Two gears in one piece, please, for the drive of a robot vacuum's wheel. It turns freely on a fixed 2 mm steel pin and passes the motor's power on to the next shaft. Heights count along the pin from the boss it stands on; the cover is at 9.0 mm.

On the motor side it meets a pinion of module 0.5 with 12 teeth and a profile shift of +0.3, at a centre distance of 14.25 mm and heights −0.4 to 3.9. On the other side it drives a wheel of module 0.6 with 48 teeth and a shift of −0.3, at 18.0 mm and heights 4.4 to 8.3. Both are acetal with 20° teeth, and the case is greased.

It runs at about 1,250 rpm and passes 0.04 N·m at the peak. Each robot has two, so 400,000 a year.

The centre distances settle the teeth: 2 × 14.25 / 0.5 − 12 = 45 for the wheel, and 2 × 18 / 0.6 − 48 = 12 for the pinion. The wheel is shifted by −0.3 and the pinion by +0.3 to suit their mates. The plus shift also keeps the 12 teeth from being undercut.

Both mates are acetal, so this gear is PA6: unlike plastics run together with less wear. Moulding it in one piece saves a joint between wheel and pinion.

The wheel is 3.4 mm wide and the pinion 5.2 mm, so the pinion covers its mate's full 3.9 mm. At the peak its teeth carry 0.04 / 0.0036 = 11 N, or about 16 MPa at the root. A ring-shaped recess thins the wheel's web to 2 mm, so that it cools more evenly.

The bore is 2.14 mm for free running. The total length of 8.6 mm leaves 0.4 mm of end play.

The model, in FreeCAD:

```python
"""First cluster gear. The boss it stands on ends at z = 4.8, and the cover is at z = 13.8."""

import math
import FreeCAD as App
import Part
from FreeCAD import Vector

RUN = 0.14
BACKLASH, SHIFT = 0.12, 0.3  # in modules, for each gear
STAGES = [(0.5, 12, 45), (0.6, 12, 48), (0.8, 12, 46)]  # module, pinion, wheel
FIRST_W = (5, 8.4)
PIN = (2, 16)
CASE_DEEP = 13.8


def polar(radius, angle):
    return Vector(radius * math.cos(math.radians(angle)), radius * math.sin(math.radians(angle)), 0)


def disc(diameter, start, end):
    return Part.makeCylinder(diameter / 2, end - start, Vector(0, 0, start))


def teeth(module, count, shift):
    """A 20 degree involute gear with a tooth on +x."""
    angle, pitch = math.radians(20), module * count / 2
    base, tip, root = pitch * math.cos(angle), pitch + module * (1 + shift), pitch - module * (1.25 - shift)
    involute = lambda a: math.tan(a) - a
    half = lambda r: math.degrees((math.pi / 2 + 2 * shift * math.tan(angle) - BACKLASH) / count + involute(angle) - involute(math.acos(base / max(r, base))))
    start = max(base, root) if base > root + 0.1 else root
    flank = (start, (start + tip) / 2, tip)
    step, edges = 360 / count, []
    for mid in [k * step for k in range(count)]:
        if start > root:
            edges.append(Part.makeLine(polar(root, mid - half(root)), polar(start, mid - half(start))))
        edges.append(Part.Arc(*[polar(r, mid - half(r)) for r in flank]).toShape())
        edges.append(Part.makeLine(polar(tip, mid - half(tip)), polar(tip, mid + half(tip))))
        edges.append(Part.Arc(*[polar(r, mid + half(r)) for r in flank[::-1]]).toShape())
        if start > root:
            edges.append(Part.makeLine(polar(start, mid + half(start)), polar(root, mid + half(root))))
        edges.append(Part.makeLine(polar(root, mid + half(root)), polar(root, mid + step - half(root))))
    return Part.Face(Part.Wire(edges))


def pad(outline, start, end):
    """The outline at start, drawn to end."""
    return outline.translated(Vector(0, 0, start)).extrude(Vector(0, 0, end - start))


def lead_in(diameter, mouth, size=0.3):
    """Chamfer at the mouth of a bore that runs up from the height given."""
    return Part.makeCone(diameter / 2 + size, diameter / 2 - 0.1, size + 0.1, Vector(0, 0, mouth))


def pinion(stage):
    return teeth(stage[0], stage[1], SHIFT)


def wheel_gear(stage):
    return teeth(stage[0], stage[2], -SHIFT)


gear = pad(wheel_gear(STAGES[0]), *FIRST_W)
gear = gear.cut(disc(18, FIRST_W[0], FIRST_W[1] - 2).cut(disc(9, FIRST_W[0], FIRST_W[1] - 2)))
gear = gear.fuse(pad(pinion(STAGES[1]), FIRST_W[1], CASE_DEEP - 0.2)).removeSplitter()
gear = gear.cut(disc(PIN[0] + RUN, 0, CASE_DEEP))
gear = gear.cut(lead_in(PIN[0] + RUN, FIRST_W[0]))

result = gear
Part.show(result)
```
